Design the sprung contact between an indicator board and the top cap of a cartridge fuse. It carries less than 1 mA at up to 500 V.

Datum: the centre of the board's solder hole, on the board's back face. The hole is 0.9 mm in a 1 mm board, and the contact leaves toward the fuse.

- Fuse cap: 22.2 mm across, its axis upright, 14.9 mm behind the datum and 8.6 mm to one side. The cap spans heights 2.5 to 18.5. The fuse's tube lets the cap stand up to 0.7 mm further back.
- A slot, 2.5 mm wide and open up to height 22, leads from the board to the fuse and can guide the contact sideways. Its wall on the side away from the fuse's axis is 0.4 mm from the hole's centre.
- The fuse slides in from above, along its axis, and must not catch.

About 1 N of contact force is enough; more would push the fuse about. Warm, dry air. 100,000 a year.

Less than a milliamp needs hardly any section, so the spring decides the wire: 0.7 mm phosphor bronze, tinned so that it solders easily. It fits the 0.9 mm hole.

All bends lie in one plane, which suits a wire bender and the narrow slot. The wire leaves the board, turns up with a 1.5 mm radius, and leans toward the fuse into an arch of 7.3 mm radius. The arch touches the cap about 14 mm above the hole. Its end curves away again, so a fuse coming from above slides past instead of catching the tip.

The long upright leg makes the spring soft, at about 1.5 mm per newton. As drawn, the arch reaches only 0.4 mm into the cap, so it loses the cap once the fuse stands 0.7 mm back. The upward bend must therefore be formed 6 degrees further toward the fuse, to 84 degrees, which adds 1.35 mm. The tip still stands clear of a centred cap. These 1.75 mm give 1.2 N in the plane of the bends. The cap's side slopes by 49 degrees where the wire touches it, so the contact force is 1.2 N / cos 49° = 1.8 N, which pushes the fuse back through its play. With the fuse 0.7 mm back, 1.05 mm of travel is left, for 0.7 N in the plane of the bends and 1.1 N at the cap, which is what is needed. The cap's round side also pushes the wire sideways, and the slot's wall holds it.

The model, in build123d:

```python
"""Upper contact wire, drawn in the plane x = 0.

The brief's datum is at (0, -1.6, 19); z is up, and the fuse's axis stands at x = -8.6, y = -16.5.
"""

from build123d import *

BOARD_T = 1
BOARD_Y = -1.6
WIRE_D = 0.7
WIRE_R = 1.5
ARCH_R = 7.3
WIRE_AT = {"upper": (8.6, 19), "lower": (-8.6, 17)}  # x from the board's middle, and z, of its holes; only the upper hole's z is used here
WIRE_START = BOARD_Y + BOARD_T + 0.8
WIRES = {"upper": [(5.45, -90, WIRE_R), (6.6, 45, WIRE_R), (0, -80, ARCH_R), (2.2, 0, 0)],
         "lower": [(2.2, 80, WIRE_R), (11.2, -5, ARCH_R), (13.6, 40, ARCH_R), (1, 0, 0)]}  # (straight, turn, radius), ...; the lower wire, for the fuse's bottom cap, is not drawn here


def rear_view(y):
    """Sketches in x and z; they extrude toward -y."""
    return Plane.XZ.offset(-y)


def path(legs, start, heading, half=0.0):
    """The middle line of a bent strip or wire."""
    point, way = Vector(start), Vector(1, 0).rotate(Axis.Z, heading)
    with BuildLine() as line:
        for straight, turn, radius in legs:
            if straight:
                point = Line(point, point + way * straight) @ 1
            if turn:
                point, way = JernArc(point, way, radius + half, turn) @ 1, way.rotate(Axis.Z, turn)
    return line.wire()


name = "upper"

z = WIRE_AT[name][1]
line = path(WIRES[name], (WIRE_START, z), 180)
with BuildPart() as wire:
    with BuildSketch(rear_view(WIRE_START)):
        with Locations((0, z)):
            Circle(WIRE_D / 2)
    sweep(path=Plane.YZ * line)

result = wire.part
```
